The oil gauge on a transformer's cover is an upright tube with a sight glass inside, and oil is topped up through its open top. A fitting is needed there to hold the glass down and take the filler cap. Heights are from the tube's top end.

- Tube: outside thread M52 x 1.5 down to -18, then a plain 52 mm land to -30, where a 54 mm shoulder begins.
- The glass's upper gasket lies in the tube's 46 mm well, with a 41 mm bore. It must be pressed exactly flush with the tube's end.
- Filler cap: inside thread M48 x 1.5, about 12 mm deep including a 2.4 mm gasket. Round it hangs a rain skirt with a 65 mm bore, 17 mm longer than the thread.
- Unscrewing the cap, at about 5 N m, must not loosen the fitting.
- The filling opening must be at least 28 mm across.
- Outdoors; oil inside. 300 a year.

The gasket's squeeze must not depend on how hard someone tightens. The collar's inner roof therefore lands metal to metal on the tube's end, which presses the gasket flush and no further. The 32 mm port leaves enough roof to cover the whole gasket.

On top stands a 14 mm spigot, threaded M48 x 1.5 for the filler cap. The body is 64 mm across, so the cap's 65 mm skirt hangs over it and sheds rain past the joint.

Opening the cap turns the collar the way it would unscrew. Three M4 locking screws, 21 mm below the tube's end, bear on the plain land behind the tube's thread and leave the thread unharmed. The collar's own skirt reaches down to 29 mm, 1 mm short of the tube's shoulder, so the shoulder can't stop it before the roof lands.

It is turned from aluminium 6061 bar, which is light and threads cleanly, and painted against the weather.

The model, in CadQuery:

```python
"""Gauge collar. Here z is the height above the transformer's cover; the tube's top end is at z = 368."""

import math
import cadquery as cq

UNDERCUT_W, UNDERCUT_DEPTH, UNDERCUT_OVER = 2, 0.75, 0.25  # DIN 76: width and depth in pitches; mm beyond an inside thread
EDGE = 0.5  # chamfer on turned edges
GAUGE_THREAD = 48
GAUGE_LAND_TOP = 350
GAUGE_TOP = 368
GAUGE_TOP_THREAD = 52
GAUGE_PITCH = 1.5
COLLAR_D, COLLAR_LOW, COLLAR_TOP, COLLAR_SPIGOT, COLLAR_SCREW_Z, COLLAR_SCREWS = 64, 339, 372, 386, 347, (105, 225, 345)
FILLER_PORT = 32


def male_thread(d, pitch, shoulder, tip):
    """Half section of an outside thread, from the undercut at its shoulder to the chamfer at its tip."""
    lead = math.copysign(pitch, tip - shoulder)
    root, flank, end = d / 2 - UNDERCUT_DEPTH * pitch, UNDERCUT_DEPTH * lead, shoulder + UNDERCUT_W * lead
    return [(root, shoulder), (root, end), (d / 2, end + flank), (d / 2, tip - flank), (root, tip)]


def female_thread(d, pitch, floor, mouth):
    """Half section of an inside thread, from the undercut at its floor to the countersink at its mouth."""
    way, wide = math.copysign(1, mouth - floor), d / 2 + UNDERCUT_OVER
    end = floor + way * UNDERCUT_W * pitch
    return [(wide, floor), (wide, end), (d / 2, end + way * UNDERCUT_OVER), (d / 2, mouth - way * UNDERCUT_OVER), (wide, mouth)]


roof, port, out, skirt, mouth = GAUGE_TOP, FILLER_PORT / 2, COLLAR_D / 2, GAUGE_TOP_THREAD / 2 + UNDERCUT_OVER, GAUGE_LAND_TOP + 2
section = [
    (skirt, COLLAR_LOW + EDGE), (skirt + EDGE, COLLAR_LOW),
    (out - 2, COLLAR_LOW), (out, COLLAR_LOW + 2),
    (out, COLLAR_TOP - EDGE), (out - EDGE, COLLAR_TOP),
    *male_thread(GAUGE_THREAD, GAUGE_PITCH, COLLAR_TOP, COLLAR_SPIGOT),
    (port, COLLAR_SPIGOT), (port, roof),
    *female_thread(GAUGE_TOP_THREAD, GAUGE_PITCH, roof, mouth),
]
collar = cq.Workplane("XZ").polyline(section).close().revolve(360, (0, 0, 0), (0, 1, 0))

screw = cq.Workplane("YZ", origin=(0, 0, COLLAR_SCREW_Z)).circle(2).extrude(COLLAR_D)
for turn in COLLAR_SCREWS:
    collar = collar.cut(screw.rotate((0, 0, 0), (0, 0, 1), turn))  # locking screws M4

result = collar
```
